- A hand carries a 6.6 kg surveying instrument by this part, bare or gloved, wet or frozen.
- It sits on a round aluminium bar of 13.95 mm. Datum: the bar's middle; x along it, y away from the observer.
- The bar has an M3 thread at x = 0, facing +y.
- Handle legs close the space at x = ±60.7 from y = 0.5 to 17.3, and at x = ±56 beyond that; plastic hoods close it at x = ±52 on the observer's side, up to y = 0.5.
- The telescope below swings to 102 mm from its axis, which lies 142 mm from the bar's. Fingers need 20 mm between.
- It must not turn or creep along the bar.
- Sun, rain, -20 to +50 C.
- 2,000 a year.

Lifting 65 N on a bare 14 mm bar cuts into the fingers, so the section grows to about 33 x 30 mm. Toward the telescope it reaches 15.9 mm from the bar's axis and leaves 142 - 102 - 15.9 = 24 mm for the fingers. Corners of 12 mm radius lie on the far side, smaller ones toward the observer, and the middle is 0.5 mm fuller all round than the ends.

EPDM stands sun and frost and grips when wet. It is pressed round a mandrel, which forms a bore of the bar's own size.

The ends differ front to back because the neighbours do. The main body stops at ±51.5 mm, short of the hoods; on the far side, collars run on to ±60.5 mm and cover the bar up to the legs. One M3 screw, its head sunk in a 6.4 mm well, stops the grip from turning or sliding.

The part in CadQuery (millimetres):

```python
"""Grip. The origin is the bar's middle; only HOOD_Y and BAR_AT are measured from the telescope's axis."""

import math
import cadquery as cq

CLEARANCE = {2: 2.4, 2.5: 2.9, 3: 3.4, 4: 4.5, 6: 6.6}  # ISO 273 medium
WELL_D = 6.4
HOOD_Y = -44.5
BAR_AT = (-45, 134.5)
BAR_D = 14
GRIP, GRIP_X, COLLAR_X = (33, 29), 51.5, 60.5


def fillets(corners):
    """For each corner (u, v, radius): where its arc starts, its middle and its end."""
    arcs = []
    for before, corner, after in zip(corners[-1:] + corners[:-1], corners, corners[1:] + corners[:1]):
        at, radius = cq.Vector(*corner[:2]), corner[2]
        back, on = (cq.Vector(*before[:2]) - at).normalized(), (cq.Vector(*after[:2]) - at).normalized()
        half, inward = back.getAngle(on) / 2, (back + on).normalized()
        centre, reach = at + inward * (radius / math.sin(half)), radius / math.tan(half)
        points = (at + back * reach, centre - inward * radius, at + on * reach)
        arcs.append([(p.x, p.y) for p in points])
    return arcs


def outline(x, corners):
    """The wire across x of a polygon whose corners are rounded."""
    arcs = fillets(corners)
    sketch = side(x).moveTo(*arcs[0][0])
    for (_, middle, end), following in zip(arcs, arcs[1:] + arcs[:1]):
        sketch = sketch.threePointArc(middle, end).lineTo(*following[0])
    return sketch.close().val()


def inset(corners, by):
    """An anticlockwise polygon with its sides moved inward and its roundings kept concentric."""
    moved = []
    for before, corner, after in zip(corners[-1:] + corners[:-1], corners, corners[1:] + corners[:1]):
        at = cq.Vector(*corner[:2])
        come, go = (at - cq.Vector(*before[:2])).normalized(), (cq.Vector(*after[:2]) - at).normalized()
        at += (go - come) * (by / come.cross(go).z)
        moved.append((at.x, at.y, corner[2] - by))
    return moved


def side(x):
    """Workplane across x: u is y, v is z."""
    return cq.Workplane("YZ", origin=(x, 0, 0))


def across(y):
    """Workplane across y, facing the observer: u is x, v is z."""
    return cq.Workplane("XZ", origin=(0, y, 0))


def loft(sections, ruled=False):
    """A solid through the grip's section, inset by a distance at each x."""
    wires = [outline(x, inset(section, less)) for x, less in sections]
    return cq.Workplane(obj=cq.Solid.makeLoft(wires, ruled))


GRIP_SEAT = 11.5

section = [(-GRIP[0] / 2 - 0.8, 0.5 - GRIP[1] / 2, 5), (GRIP[0] / 2 - 1, -GRIP[1] / 2 - 1, 12), (GRIP[0] / 2 - 1, GRIP[1] / 2 - 1.5, 12), (1 - GRIP[0] / 2, GRIP[1] / 2 + 0.8, 4)]
grip = loft([(-GRIP_X, 0.5), (0, 0), (GRIP_X, 0.5)])

hood = across(HOOD_Y - BAR_AT[0] + 0.4).rect(140, 60).extrude(30)
for way in (1, -1):
    collar = loft([(way * (GRIP_X - 2.5), 0.8), (way * (GRIP_X + 0.5), -1), (way * COLLAR_X, -1.4)], ruled=True)
    grip = grip.union(collar.cut(hood))

bar = side(-COLLAR_X).circle((BAR_D - 0.05) / 2).extrude(2 * COLLAR_X)
well = cq.Workplane("ZX", origin=(0, GRIP_SEAT, 0)).circle(WELL_D / 2).extrude(10)
screw = cq.Workplane("ZX").circle(CLEARANCE[3] / 2).extrude(20)

result = grip.cut(bar).cut(well).cut(screw)
```
